We need a stay that ties the engine's upper coolant pipe to the engine. The engine rocks on rubber mounts and the radiator doesn't. The pipe must move with the engine, so that the 135 mm of free hose at the radiator takes the movement and not the 20 mm at the engine.

Take the pipe's lower end, on its axis, as zero. The pipe is 63.5 mm across. It rises, bends at 130 mm radius, then climbs at 6.5 degrees; the legs' axes meet 190 mm up. Both legs lie in one upright plane, and the bend ends 115 mm out.

The engine offers a flat lug parallel to that plane and 3 mm beside it, from 0 to 98 mm out and 95 to 175 mm down. It has two M8 threads 78 mm out, 115 and 155 mm down. The hose clips near zero reach 48 mm from the axis.

Pipe and water weigh about 4.5 kg. Expect heat and constant vibration. Yearly need: 150.

A flat plate can reach from the lug to the pipe, because both lie along the same plane. It is laser cut from 6 mm S235, needs no fold, and is welded to the pipe and painted with it.

At 6 mm thick, and lying on a lug 3 mm to one side, the plate comes exactly under the pipe's axis. Most of the pipe's weight then acts in the plate's own plane, where its upright part is at least 52 mm wide, against 6 mm of thickness.

The top edge is cut to the pipe's 6.5 degree slope and meets it from 120 to 200 mm out. That is just past the bend, so a straight edge fits without a gap to fill with weld.

The inner edge stays 52 mm from the upright leg's axis. This clears the hose clips by 4 mm however they are turned. Two 9 mm holes, 40 mm apart, take the M8 bolts and stop the stay from pivoting.

CAD program (build123d, mm):

```python
"""Pipe stay. It holds the top pipe to the engine, so that the long hose at the radiator takes the rocking."""

from math import asin, cos, radians, tan
from build123d import *

X = Vector(1, 0, 0)
Y = Vector(0, 1, 0)
Z = Vector(0, 0, 1)
ADD, CUT = Mode.ADD, Mode.SUBTRACT
CLEAR = {4: 4.5, 5: 5.5, 6: 6.6, 8: 9, 10: 11, 12: 13.5, 16: 17.5}
WATER_D = 63.5
TOP_PIPE = [(830, -120, 1690), (830, -120, 1880), (660, 330, 1935), (500, 330, 1935)]
PIPE_STAY_T, PIPE_STAY_FOOT, PIPE_STAY_HOLES = 6, -175, (78, 40)


def route(points, radii, closed=False):
    """A wire through points, with its corners rounded."""
    spots, corners, edges = [Vector(p) for p in points], [], []
    for k, (p, r) in enumerate(zip(spots, radii)):
        if r and (closed or 0 < k < len(spots) - 1):
            u, v = (spots[k - 1] - p).normalized(), (spots[(k + 1) % len(spots)] - p).normalized()
            setback = r / tan(radians(u.get_angle(v)) / 2)
            corners.append((p + u * setback, -u, p + v * setback))
        else:
            corners.append((p, None, p))
    for k, (start, heading, end) in enumerate(corners):
        following = corners[(k + 1) % len(corners)][0]
        if heading is not None:
            edges.append(Edge.make_tangent_arc(start, heading, end))
        if (closed or k < len(corners) - 1) and (following - end).length > 1e-6:
            edges.append(Edge.make_line(end, following))
    return Wire(edges)


def outline(corners):
    """A sketch with these corners; a third number rounds the corner."""
    if not isinstance(corners, list):
        return corners
    return Face(route([c[:2] for c in corners], [sum(c[2:]) for c in corners], closed=True))


def spaced(pitch, count, middle=0):
    return [middle + pitch * (k - (count - 1) / 2) for k in range(count)]


def pad(axis, start, end, *sketches, mode=ADD):
    """Extrudes sketches along an axis. They are drawn in (y, z), (x, z) or (x, y)."""
    plane = Plane(axis * start, x_dir=Y if axis == X else X, z_dir=-Y if axis == Y else axis)
    extrude([plane * outline(sketch) for sketch in sketches], end - start, dir=axis, mode=mode)


def site(x, y, z, way=Z):
    """The place of a fastener: under its head, which points this way."""
    return Plane((x, y, z), z_dir=way).location


def within(frame, places):
    return [frame * place for place in places]


def holes(places, d, depth, home=Pos()):
    """Drills at the fasteners' places. home: where the piece lies in their frame."""
    with Locations(*within(home.inverse(), places)):
        Cylinder(d / 2, depth, align=(Align.CENTER, Align.CENTER, Align.MAX), mode=CUT)


PIPE_SLOPE = Vector(TOP_PIPE[2]) - Vector(TOP_PIPE[1])
PIPE_STAY = Plane(TOP_PIPE[0], (PIPE_SLOPE.X, PIPE_SLOPE.Y, 0), Z).location  # x lies in the plane of the top pipe's first bend
PIPE_STAY_BOLTS = [PIPE_STAY * site(PIPE_STAY_HOLES[0], -PIPE_STAY_T / 2, z, -Y) for z in spaced(PIPE_STAY_HOLES[1], 2, PIPE_STAY_FOOT + 40)]

slope = asin(PIPE_SLOPE.normalized().Z)
under = lambda u: (u, TOP_PIPE[1][2] - TOP_PIPE[0][2] + u * tan(slope) - WATER_D / 2 / cos(slope))
with BuildPart() as stay:
    pad(Y, -PIPE_STAY_T / 2, PIPE_STAY_T / 2, [(52, PIPE_STAY_FOOT, 8), (104, PIPE_STAY_FOOT, 8), (118, 128, 30), (200, 165), under(200), under(120), (52, 118, 30)])
    holes(PIPE_STAY_BOLTS, CLEAR[8], PIPE_STAY_T, PIPE_STAY)

result = stay.part
```
